Two lithium cells of 22 g each hang from a circuit board through a window in a robot car's deck, and children must not reach them without a tool, so 1,000 enclosures a year are needed that close from below and press the cells toward the board through a foam pad of 40 x 22 x 2 mm, squeezed by 0.6 mm. From the deck's underside at the window's centre, the board is 11.5 mm up, the cells' lowest point 4.2 mm down, and the holders take 68.4 x 33.5 mm with their solder tabs; the window is 45 mm wide, and at each end a tongue 12 mm wide comes to 37 mm from the centre and has an M3 thread at 42 mm. Leads need 3.5 mm along both long sides of the window, and others cross 8 mm below the deck.

A closed tub with thin walls suits moulding, and ABS also insulates the cells. At the deck it is 73.4 x 37.5 mm, which leaves 0.3 mm to each tongue and 3.75 mm for the leads along each side.

The inner floor lies 5.6 mm below the deck. That leaves 1.4 mm under the cells, so the 2 mm foam is squeezed by the 0.6 mm asked for. With the 1.2 mm wall the tub ends 6.8 mm down, clear of the crossing leads. Its rim stops 1.2 mm short of the board, so the ears seat on the deck first.

The mould parts at the ears' top, and the walls have 0.75 degrees of draft both ways from there. The wall therefore thins to 0.9 mm at the rim, which also leads it into the window. Two ears, 10 mm wide and 1.6 mm thick, take an M3 screw each. Generous radii follow the round cells below.

CAD program (build123d, mm):

```python
"""Cell cover. The ears' top is z = 0. The wall thins toward its rim, which leads it into the deck's window."""

from build123d import *

GRID_HOLE = 3.4  # M3 clearance
STANDOFF = 10
WALL = 1.52  # the deck's sheet
DECK_Z = 58
UNDER_Z = DECK_Z - WALL
EXPANSION_Z = DECK_Z + STANDOFF
CELL_D = 14.5
CELL_Z = 8.5
COVER_L, COVER_W, COVER_WALL, COVER_R, COVER_DRAFT = 73.4, 37.5, 1.2, 7, 0.75  # at the deck's underside
COVER_GAP = 1.2
COVER_FIX = 42
EAR_W = 10
EAR_T = 1.6
FOAM_T = 2
FOAM_SQUEEZE = 0.6
FOAM_Z = EXPANSION_Z - CELL_Z - CELL_D / 2 + FOAM_SQUEEZE - FOAM_T

depth, rise = UNDER_Z - FOAM_Z, EXPANSION_Z - COVER_GAP - UNDER_Z
with BuildPart() as hollow:
    with BuildSketch():
        RectangleRounded(COVER_L - 2 * COVER_WALL, COVER_W - 2 * COVER_WALL, COVER_R - COVER_WALL)
    section = hollow.pending_faces[0]
    extrude(amount=-depth, taper=COVER_DRAFT)
    fillet(hollow.faces().sort_by(Axis.Z)[0].edges(), COVER_R - COVER_WALL - 1)
    extrude(section, amount=rise, taper=-COVER_DRAFT)
with BuildPart() as cover:
    with BuildSketch() as plan:
        RectangleRounded(COVER_L, COVER_W, COVER_R)
    extrude(amount=-depth - COVER_WALL, taper=COVER_DRAFT)
    fillet(cover.faces().sort_by(Axis.Z)[0].edges(), COVER_R - 1)
    extrude(plan.sketch, amount=rise, taper=COVER_DRAFT)
    with BuildSketch():
        SlotCenterToCenter(2 * COVER_FIX, EAR_W)
        with PolarLocations(COVER_FIX, 2):
            Circle(GRID_HOLE / 2, mode=Mode.SUBTRACT)
    extrude(amount=-EAR_T)
    add(hollow.part, mode=Mode.SUBTRACT)

result = cover.part
```
